- Covers the drive chains along one side of a powered pallet conveyor, so that neither hands nor broken boards get into them from above.
- Measure across from the web of the side rail (positive toward the pallets) and up from the floor.
- The rail is 2376 long. Its top flange lies at 490 and reaches out to -60, with three M10 nuts at -38, spaced 988 and centred on the length.
- Two rows of chain, 20 wide, run at 35 and 75. Their tops reach 486. At the turntable end they pass round sprockets on the first roller, whose axis is 45 in from the rail's end, and reach 16 past that end. At the other end they stop 289 short.
- Rollers carry the pallets at 457. A centred pallet's edge runs at 130. The rollers are 63.5 thick and 152.4 apart.
- It must come off for chain service with ordinary tools.
- Knocks from wandering pallets; dry hall. The conveyor runs inside a fence, with a light curtain across the loading end, away from the turntable. Opening a gate or breaking the curtain stops the drives.
- 40 needed a year.

One folded angle does this. The flat top lies on the rail's flange and bridges both chains, and a lip turns down between chain and pallet.

The top is 176 wide, from -56 to 120. Its underside at 490 clears the chains by almost 4 mm. The lip's outer face at 120 leaves 10 mm to a centred pallet, so a wandering one meets a smooth sheet face before it reaches a chain. The lip ends at 463, which is 6 above the rollers, and stands 33 from the nearest chain. Between the rollers a gap of 89 stays open under the lip, and a hand could reach a chain through it: the fence and the light curtain, not this guard, keep people away while the chains run.

I use 2 mm DC01, laser cut and folded once, because it bends cleanly and the fold stiffens the free edge. The guard is 2356 long. At the far end it stops 45 short of the rail, well past the last chain. At the turntable end it runs 25 past the rail, because the chains round the first roller reach 16 past it: a guard that stopped 45 short there too would leave 61 of them open from above. Three 13 mm holes for M10 screws take up the scatter of a folded sheet on a long rail, and three screws free the whole guard. A sensor's reflector hangs 7 above its turntable end, so the guard slides toward the pallets before it lifts.

The part in build123d (millimetres):

```python
"""Supply chain guard. The origin is on the floor under the turntable's centre: the rail's web is at x = -760, and the rail runs from y = 1200, its turntable end, to 3576."""

from collections import namedtuple
from functools import cache
from build123d import *

PITCH = {3: 0.5, 4: 0.7, 5: 0.8, 6: 1, 8: 1.25, 10: 1.5, 12: 1.75, 16: 2, 20: 2.5}
WIDE = {4: 5.5, 5: 7, 6: 8.5, 8: 10.5, 10: 13, 12: 15, 16: 19, 20: 24}  # clearance in folded, welded and unmachined pieces
LEAD_IN = 0.5
BEND_RADIUS = 1.5  # inside, in thicknesses
X, Y, Z = Vector(1, 0, 0), Vector(0, 1, 0), Vector(0, 0, 1)


def along(at, z, x=None):
    """The place at a point whose z axis points along z."""
    z = Vector(z).normalized()
    return Location(Plane(origin=at, z_dir=z, x_dir=x or (X if abs(z.X) < 1e-6 else Z.cross(z))))


def many(items):
    return items if isinstance(items, list) else [items]


def lifted(places, by):
    return [p * Pos(0, 0, by) for p in many(places)]


def oblong(u0, u1, v0, v1, radius=0):
    return [(u0, v0, radius), (u1, v0, radius), (u1, v1, radius), (u0, v1, radius)]


def square(wide, high=None, radius=0):
    return oblong(-wide / 2, wide / 2, -(high or wide) / 2, (high or wide) / 2, radius)


CONVEYING = 457
ROLLER_D = 63.5
ROLLER_Z = CONVEYING - ROLLER_D / 2
RAIL_LEFT = -760
RAIL_HIGH = 490
RAIL_FLANGE = 60
RAIL_SCREW = 38
GUARD_EDGE = -642
DRIVE_OFF = 110
Zone = namedtuple("Zone", "rollers start end beams sensors idle", defaults=(0,))  # the first roller is driven, from the first beam
SUPPLY = Zone([1245 + 152.4 * k for k in range(16)], 1200, 3576, (1245 + DRIVE_OFF, 3531 - DRIVE_OFF), (1320, 2377), 2)  # its last two rollers idle, so that no chain runs near the loading side
ROLLER_GAP = 4
COMB_LAP = 12
Cut = namedtuple("Cut", "kind place d depth inner", defaults=(0, 0))


def holes(places, d, depth):
    return [Cut("hole", p, d, depth) for p in many(places)]


RECESS_CORNER = 10.5
TAP_RUN_OUT = 2.5  # pitches of drilled hole under a blind thread


def outline(corners):
    """A sketch through corners (u, v) or (u, v, radius)."""
    with BuildSketch() as sketch:
        area = sum(a[0] * b[1] - a[1] * b[0] for a, b in zip(corners, corners[1:] + corners[:1]))
        Polygon(*[c[:2] for c in (corners if area > 0 else corners[::-1])], align=None)
        for u, v, radius in (c for c in corners if len(c) > 2 and c[2]):
            fillet(sketch.vertices().sort_by_distance((u, v, 0))[0], radius)
    return sketch.sketch


def turned(profile, place=Location()):
    """The solid of revolution of corners (radius, z) about the z axis of a place."""
    with BuildPart() as part:
        revolve(place * (Plane.XZ * outline(profile)), Axis(place))
    part.part.profile = profile
    return part.part


def steps(*stages, bore=0, edge=LEAD_IN):
    """The profile of a turned piece from its stages (diameter, from z, to z), with a lead-in at both ends."""
    skin = [p for d, z0, z1 in stages for p in ((d / 2, z0), (d / 2, z1))]
    (r0, z0), (r1, z1), r = skin[0], skin[-1], bore / 2
    if not edge:
        return [*skin, (r, z1), (r, z0)]
    inside = [(r + edge, z1), (r, z1 - edge), (r, z0 + edge), (r + edge, z0)] if bore else [(0, z1), (0, z0)]
    return [(r0 - edge, z0), (r0, z0 + edge), *skin[1:-1], (r1, z1 - edge), (r1 - edge, z1), *inside]


def slot(place, travel, wide, depth):
    """A slot along the x axis of a place in its mouth."""
    with BuildPart() as room:
        with BuildSketch(Plane(place)):
            SlotCenterToCenter(travel, wide)
        extrude(amount=-depth)
    return room.part


@cache
def cutter(kind, d, depth, inner):
    r = d / 2
    if kind == "recess":
        return prism(square(d, inner, RECESS_CORNER), "Z", -depth, 0)
    if kind == "keyseat":
        return slot(Rot(0, 0, 90), d - inner, inner, depth)
    if kind == "seat":
        return turned([(0, 0), (r + LEAD_IN, 0), (r, -LEAD_IN), (r, -depth), (0, -depth)])
    if kind in ("tap", "ream"):
        core, drilled = ((d - PITCH[d]) / 2, depth + TAP_RUN_OUT * PITCH[d]) if kind == "tap" else (r - 0.22, depth)
        return turned([(0, 0), (r, 0), (r, -depth), *[(core, -depth)] * (kind == "tap"), (core, -drilled), (0, -drilled - 0.6 * core)])
    return turned(steps((d, -depth, 0), edge=0))


def machined(blank, cuts):
    """The blank with its seats, pockets, holes and threads."""
    with BuildPart() as part:
        add(blank)
        if tools := [c.place * cutter(c.kind, *c[2:]) for c in cuts if c.depth]:
            add(tools, mode=Mode.SUBTRACT)
    part.part.blank, part.part.cuts = blank, cuts
    return part.part


def across(axis, at):
    """The plane square to an axis; its coordinates are (y, z), (x, z) or (x, y)."""
    return {"X": Plane.YZ.offset(at), "Y": Plane.XZ.offset(-at), "Z": Plane.XY.offset(at)}[axis]


def prism(shape, axis, start, end):
    """Corners or a sketch, extruded along an axis."""
    with BuildPart() as part:
        extrude(across(axis, start) * (outline(shape) if isinstance(shape, list) else shape), end - start, dir={"X": X, "Y": Y, "Z": Z}[axis])
    return part.part


def plate(shape, axis, start, end, cuts=()):
    return machined(prism(shape, axis, start, end), list(cuts))


def folded(line, thick, axis, start, end, cuts=()):
    """Sheet folded along an axis. line: the corners of one face, (u, v) or (u, v, inside radius); the metal lies to its left."""
    spots = [Vector(*p[:2]) for p in line]
    normals = [Z.cross(b - a).normalized() for a, b in zip(spots, spots[1:])]
    near, far = [], []
    for corner, spot, before, after in zip(line, spots, normals[:1] + normals, normals + normals[-1:]):
        inside, turn = corner[2] if len(corner) > 2 else BEND_RADIUS * thick, before.cross(after).Z
        radii = (0, 0) if abs(turn) < 1e-6 else (inside + thick, inside) if turn > 0 else (inside, inside + thick)
        other = spot + (before + after) * (thick / (1 + before.dot(after)))
        near.append((spot.X, spot.Y, radii[0]))
        far.append((other.X, other.Y, radii[1]))
    return plate(near + far[::-1], axis, start, end, cuts)


def merged(solids, less=(), cuts=()):
    with BuildPart() as part:
        add(list(solids))
        if less:
            add(list(less), mode=Mode.SUBTRACT)
    return machined(part.part, list(cuts))


def top_screws(zone, x):
    return [Pos(x, y, RAIL_HIGH) for y in (zone.start + 200, (zone.start + zone.end) / 2, zone.end - 200)]


def roller_notches(zone, toward):
    """Room for the rollers in a guard's inner wall, open upward or downward."""
    return [slot(along((GUARD_EDGE + 10, y, ROLLER_Z + toward * ROLLER_D / 2), X, Z), ROLLER_D, ROLLER_D + 2 * ROLLER_GAP, 20) for y in zone.rollers]


def chain_guard(zone, span, combed=False):
    line = [(RAIL_LEFT - RAIL_FLANGE + 4, RAIL_HIGH), (GUARD_EDGE, RAIL_HIGH), (GUARD_EDGE, ROLLER_Z - COMB_LAP if combed else CONVEYING + 6)]
    return merged([folded(line, 2, "Y", *span)], roller_notches(zone, -1) * combed, holes(lifted(top_screws(zone, RAIL_LEFT - RAIL_SCREW), 2), WIDE[10], 2))


@cache
def make_supply_chain_guard():  # runs past the rail at the turntable end, over the chains round the first roller
    return chain_guard(SUPPLY, (SUPPLY.start - 25, SUPPLY.end - 45))


result = make_supply_chain_guard()
```
